- Job: the frame of a small three-wheeled teaching robot; everything is fixed to it. 300 a year, no moulds.
- Datum: nose tip, underside; x across, y aft, mm.
- M3 fixings: drive brackets (±35, 31) and (±35, 65); controller posts (±49.5, 169) and (±38.5, 240.5); feeler posts (±15, 14).
- Servo cases 20 × 40, screws on 10 × 48, centred at (0, 219.5) and (−98, 111). A terminal carrier has the same pattern at (98, 111).
- Two M6 switches: (66, 159.5), (85, 159.5).
- Steering brackets bolt to upright faces at x = ±65, with M3 at y = 199 and 225, 12 below the datum. Kingpins stand at (±78.5, 212), with arms turning above.
- Wheel loads: 15 N at y = 42, 6 N at each kingpin.
- Wires cross between both sides at many places. Pupils add their own fittings.
- Indoors; handled by children.

One sheet can hold every fixing in a single laser program, so I use 1.6 mm 5052-H32, which folds without cracking at a 2 mm inside radius and needs no paint.

The wings are 254 mm wide to take the servo and terminals. The tail narrows to 130 mm so that the kingpins stand beside it. There the sheet folds down into two flanges, 40 mm long and 32 mm deep, for the steering brackets. A 2 mm relief at the front of each bend keeps the wing from tearing. Each flange also has a round-ended window.

Across the front slot and wing windows about 155 mm of width remains: 15 N × 53 mm over 66 mm³ is 12 MPa.

M3 holes are 3.4 mm. Wing fixings are 2.3 mm pilots for tapping screws, which need no nuts. Thirteen 4 mm holes and one of 10 mm take wire bushes, the rear slot passes the steering servo's lead, and thirty 3.6 mm holes are spare: two hold a cable tie, and those left free take added fittings.

CAD program (FreeCAD, mm):

```python
"""Chassis plate."""

import math
import FreeCAD as App
import Part
from FreeCAD import Vector

SIDES = (-1, 1)  # left, right
SHEET = 1.6
BEND_R = 2
BEND_OUT = BEND_R + SHEET
RELIEF = 2
CORNER_R = 2
M3_CLEAR = 3.4
SHEET_PILOT = 2.3  # for ST2.9 tapping screws
PLATE_HALF = 127
PLATE_LENGTH = 259
NOSE_R = 187
SHOULDER_R = 22
WING_CORNER_Y = 146
WING_R = 72
TAIL_HALF = 65  # over the flanges
FLANGE_FRONT, FLANGE_REAR = 193, 233
FLANGE_DEPTH = 32
TAIL_R = 86
FLANGE_SCREW_Z, FLANGE_SCREW_PITCH = -12, 26
FLANGE_WINDOW_W, FLANGE_WINDOW_TOP, FLANGE_WINDOW_END = 16, -6, -20
SLOT_LENGTH = 57
SLOTS = [(95.5, 11), (180, 12)]  # y, width
SPARE_D = 3.6
HOLE_PAIRS = [(13, 7), (87, 29), (108, 42), (54.5, 44), (68, 35), (68, 68), (118, 78), (61, 86), (50, 109), (68, 115),
              (118.5, 115), (68, 148), (99, 156), (13, 167.5), (78.5, 172.5), (43.5, 180), (38.5, 212.5), (20.5, 223.5)]
HOLE_SINGLES = [(-62, 37), (-85, 78), (-43.5, 100), (106.5, 142), (15, 197), (55, 193), (20.5, 251)]
ACCESSORY_D, ACCESSORY_AT = 5, (64, 21)
WIRE_HOLES = [(-108, 42), (-68, 35), (-62, 37), (-54.5, 44), (-118, 78), (-85, 78), (-61, 86), (-68, 115), (118, 78), (118.5, 115), (106.5, 142), (99, 156), (68, 148)]
WIRE_HOLE_D, LOOM_D, LOOM_AT = 4, 10, (-98, 50)  # the loom's hole passes the turret servo's own plug
BRACKET_SCREWS = [(35, 31), (35, 65)]
SERVO_HOLES = (10, 48)
SERVO_WINDOW = (21, 41)
STEER_SERVO_Y = 219.5
WING_SERVO_X, WING_SERVO_Y = 98, 111
KINGPIN_Y = 212
FEELER_POST = (15, 14)
SWITCH_XS, SWITCH_Y = (66, 85), 159.5
SWITCH_HOLE = 6.2
CONTROL_SCREWS = [(49.5, 169), (38.5, 240.5)]


def pairs(points):
    """Each point on the left and on the right of the centre line."""
    return [(side * x, y) for x, y in points for side in SIDES]


def grid(across, along, x=0, y=0):
    """The four corners of a rectangle about x, y."""
    return [(x + i * across / 2, y + j * along / 2) for j in SIDES for i in SIDES]


TAIL_FLAT = TAIL_HALF - BEND_OUT  # where the flanges' bends begin
STEER_SERVO_SCREWS = grid(*SERVO_HOLES, 0, STEER_SERVO_Y)
TURRET_SERVO_SCREWS = grid(*SERVO_HOLES, -WING_SERVO_X, WING_SERVO_Y)
CARRIER_SCREWS = grid(*SERVO_HOLES, WING_SERVO_X, WING_SERVO_Y)
FLANGE_SCREW_YS = [side * FLANGE_SCREW_PITCH / 2 for side in SIDES]  # from the kingpin


def line(start, end):
    return Part.LineSegment(start, end).toShape()


def arc(start, middle, end):
    return Part.Arc(start, middle, end).toShape()


def polar(center, radius, angle):
    """The point of a circle in the XY plane at an angle in radians."""
    return center + Vector(radius * math.cos(angle), radius * math.sin(angle), 0)


def deck_half():
    """The right half of the flat part of the chassis, without its holes."""
    waist_y = FLANGE_FRONT - RELIEF

    nose = Vector(0, NOSE_R, 0)
    nose_angle = math.asin((PLATE_HALF - SHOULDER_R) / (NOSE_R - SHOULDER_R))
    shoulder_angle = nose_angle - math.pi / 2
    shoulder = polar(nose, NOSE_R - SHOULDER_R, shoulder_angle)
    nose_end = polar(nose, NOSE_R, shoulder_angle)
    shoulder_end = polar(shoulder, SHOULDER_R, 0)

    wing_angle = math.atan2(PLATE_HALF - TAIL_HALF, waist_y - WING_CORNER_Y)
    wing = Vector(PLATE_HALF - WING_R, WING_CORNER_Y - WING_R * math.tan(wing_angle / 2), 0)
    wing_start = polar(wing, WING_R, 0)
    wing_end = polar(wing, WING_R, wing_angle)

    waist = Vector(TAIL_HALF, waist_y, 0)
    relief_x = TAIL_FLAT - 0.75 * RELIEF
    relief_start = Vector(relief_x, waist_y, 0)
    relief_end = Vector(relief_x, FLANGE_FRONT, 0)
    flange_start = Vector(TAIL_FLAT, FLANGE_FRONT, 0)

    tail = Vector(0, PLATE_LENGTH - TAIL_R, 0)
    tail_angle = math.acos(TAIL_FLAT / TAIL_R)
    tail_start = polar(tail, TAIL_R, tail_angle)
    tail_end = Vector(0, PLATE_LENGTH, 0)

    outline = Part.Wire([
        arc(Vector(0, 0, 0), polar(nose, NOSE_R, (shoulder_angle - math.pi / 2) / 2), nose_end),
        arc(nose_end, polar(shoulder, SHOULDER_R, shoulder_angle / 2), shoulder_end),
        line(shoulder_end, wing_start),
        arc(wing_start, polar(wing, WING_R, wing_angle / 2), wing_end),
        line(wing_end, waist),
        line(waist, relief_start),
        arc(relief_start, Vector(relief_x - RELIEF / 2, waist_y + RELIEF / 2, 0), relief_end),  # bend relief
        line(relief_end, flange_start),
        line(flange_start, tail_start),
        arc(tail_start, polar(tail, TAIL_R, (tail_angle + math.pi / 2) / 2), tail_end),
        line(tail_end, Vector(0, 0, 0)),
    ])
    return Part.Face(outline).extrude(Vector(0, 0, SHEET))


def flange_section():
    """The bend and the leg under it, at the flange's front end."""
    def at(x, z):
        return Vector(x, FLANGE_FRONT, z)

    inside = TAIL_HALF - SHEET
    diagonal = math.sqrt(0.5)
    return Part.Face(Part.Wire([
        arc(at(TAIL_FLAT, SHEET), at(TAIL_FLAT + BEND_OUT * diagonal, -BEND_R + BEND_OUT * diagonal), at(TAIL_HALF, -BEND_R)),
        line(at(TAIL_HALF, -BEND_R), at(TAIL_HALF, -FLANGE_DEPTH)),
        line(at(TAIL_HALF, -FLANGE_DEPTH), at(inside, -FLANGE_DEPTH)),
        line(at(inside, -FLANGE_DEPTH), at(inside, -BEND_R)),
        arc(at(inside, -BEND_R), at(TAIL_FLAT + BEND_R * diagonal, -BEND_R + BEND_R * diagonal), at(TAIL_FLAT, 0)),
        line(at(TAIL_FLAT, 0), at(TAIL_FLAT, SHEET)),
    ]))


def flange_window():
    """Round at its lower end."""
    def at(y, z):
        return Vector(TAIL_HALF, KINGPIN_Y + y, z)

    half = FLANGE_WINDOW_W / 2
    top = FLANGE_WINDOW_TOP
    round_z = FLANGE_WINDOW_END + half
    inset = CORNER_R * (1 - math.sqrt(0.5))
    return Part.Face(Part.Wire([
        arc(at(-half, top - CORNER_R), at(-half + inset, top - inset), at(-half + CORNER_R, top)),
        line(at(-half + CORNER_R, top), at(half - CORNER_R, top)),
        arc(at(half - CORNER_R, top), at(half - inset, top - inset), at(half, top - CORNER_R)),
        line(at(half, top - CORNER_R), at(half, round_z)),
        arc(at(half, round_z), at(0, FLANGE_WINDOW_END), at(-half, round_z)),
        line(at(-half, round_z), at(-half, top - CORNER_R)),
    ]))


def rounded_opening(x, y, across, along, radius):
    """A cutter for a rectangular opening about x, y."""
    box = Part.makeBox(across, along, SHEET, Vector(x - across / 2, y - along / 2, 0))
    return box.makeFillet(radius, [e for e in box.Edges if e.BoundBox.ZLength > SHEET / 2])


flange = flange_section().extrude(Vector(0, FLANGE_REAR - FLANGE_FRONT, 0))
flange = flange.makeFillet(CORNER_R, [e for e in flange.Edges
                                      if abs(e.CenterOfMass.z + FLANGE_DEPTH) < 0.01 and abs(e.Length - SHEET) < 0.01])
flange_cuts = [Part.makeCylinder(M3_CLEAR / 2, SHEET, Vector(TAIL_HALF, KINGPIN_Y + y, FLANGE_SCREW_Z), Vector(-1, 0, 0))
               for y in FLANGE_SCREW_YS]
flange_cuts.append(flange_window().extrude(Vector(-SHEET, 0, 0)))
flange = flange.cut(flange_cuts)

half_plate = deck_half().fuse(flange)
plate = half_plate.fuse(half_plate.mirror(Vector(0, 0, 0), Vector(1, 0, 0))).removeSplitter()

openings = [rounded_opening(0, y, SLOT_LENGTH, width, 1) for y, width in SLOTS]
for x, y in [(0, STEER_SERVO_Y), *pairs([(WING_SERVO_X, WING_SERVO_Y)])]:
    openings.append(rounded_opening(x, y, *SERVO_WINDOW, 0.8))
spare = [place for place in pairs(HOLE_PAIRS) + HOLE_SINGLES if place not in WIRE_HOLES]
for d, places in ((SPARE_D, spare), (WIRE_HOLE_D, WIRE_HOLES), (ACCESSORY_D, pairs([ACCESSORY_AT])), (LOOM_D, [LOOM_AT]),
                  (M3_CLEAR, pairs([*BRACKET_SCREWS, *CONTROL_SCREWS, FEELER_POST]) + STEER_SERVO_SCREWS),
                  (SHEET_PILOT, TURRET_SERVO_SCREWS + CARRIER_SCREWS), (SWITCH_HOLE, [(x, SWITCH_Y) for x in SWITCH_XS])):
    for x, y in places:
        openings.append(Part.makeCylinder(d / 2, SHEET, Vector(x, y, 0)))

result = plate.cut(openings)
Part.show(result)
```
